This closes the far end of an actuator's motor box: a 65 mm square aluminium tube with 4 mm walls, full of oil at up to 1 bar over the surrounding sea. Four M4 tie rods run inside the box, 23 mm each way from its centre, and must clamp it shut through the cap. An M16x1.5 subsea connector sits in the centre. Its 4 mm lead must be plugged to the motor before the cap goes on, and the slack has to go somewhere; the motor ends 18 mm inside the box. The joint needs a seal that can't be overtightened. Build rate is 24 a year.

Seal groove, spigot and hollow must share one centre, and 24 a year justify no die, so the cap is milled from 6061-T6 on two sides and hard anodised.

A 1 mm metal land runs round the edge and stops on the box. Inside it a groove 1.5 mm deep holds a 2 mm square gasket, which is squeezed by a quarter however hard the nuts are turned. A 5 mm spigot locates the cap with 0.3 mm of play.

A hollow 44 mm across and 13 mm deep takes the coiled lead. Above it 18 mm remain for the connector's thread, hence the 26 mm body. The tie rods come out of the oil, so each hole ends in a flat counterbore, 11 mm wide and 10 mm deep, for a bonded seal and a sunk nut. One bar of oil loads each rod with only about 100 N.

The model, in FreeCAD:

```python
"""Box cap. The motor's lead coils up in its hollow, so that it is plugged in with the cap off."""

import FreeCAD as App
import Part
from FreeCAD import Vector

SIDES = (-1, 1)  # either side of the cap's centre, in x and in y
CORNERS = [(sx, sy) for sx in SIDES for sy in SIDES]
DOWN = Vector(0, 0, -1)
CLEAR = {3: 3.4, 4: 4.5, 5: 5.5, 6: 6.6, 8: 9, 12: 13.5, 16: 17.5}
EDGE_BREAK = 0.5  # on the cut edges that a hand meets
BOX = 65
BOX_WALL = 4
BOX_CAP_T = 26
BOX_SPIGOT = 5
TIE_OFFSET = 23
BOX_PLAY = 0.3
BOX_LAND = 1
BOX_GROOVE = 1.5
LEAD_ROOM = (44, 8)
TIE_SCREWS = [(sx * TIE_OFFSET, sy * TIE_OFFSET) for sx, sy in CORNERS]
PORT = 16


def box_block(z, height, inset=0):
    """A block with the motor box's outline, or one so far inside it."""
    size = BOX - 2 * inset
    block = Part.makeBox(size, size, height, Vector(-size / 2, -size / 2, z))
    upright = [e for e in block.Edges if abs(e.CenterOfMass.z - (z + height / 2)) < 0.01]
    return block.makeFillet(BOX_WALL - inset if inset < BOX_WALL else 1, upright)


cap = box_block(0, BOX_CAP_T)
cap = cap.makeChamfer(EDGE_BREAK, [e for e in cap.Edges if e.CenterOfMass.z > BOX_CAP_T - 0.01])
cap = cap.cut(box_block(0, BOX_GROOVE, BOX_LAND))
cap = cap.fuse(box_block(-BOX_SPIGOT, BOX_SPIGOT + BOX_GROOVE, BOX_WALL + BOX_PLAY)).removeSplitter()
cap = cap.cut(Part.makeCylinder(LEAD_ROOM[0] / 2, BOX_CAP_T, Vector(0, 0, LEAD_ROOM[1]), DOWN))

for x, y in TIE_SCREWS:
    top = Vector(x, y, BOX_CAP_T)
    cap = cap.cut(Part.makeCylinder(CLEAR[4] / 2, BOX_CAP_T + BOX_SPIGOT + 3, top, DOWN))
    cap = cap.cut(Part.makeCylinder(11 / 2, 10, top, DOWN))
cap = cap.cut(Part.makeCylinder(PORT / 2, 22, Vector(0, 0, BOX_CAP_T), DOWN))

result = cap.removeSplitter()
Part.show(result)
```
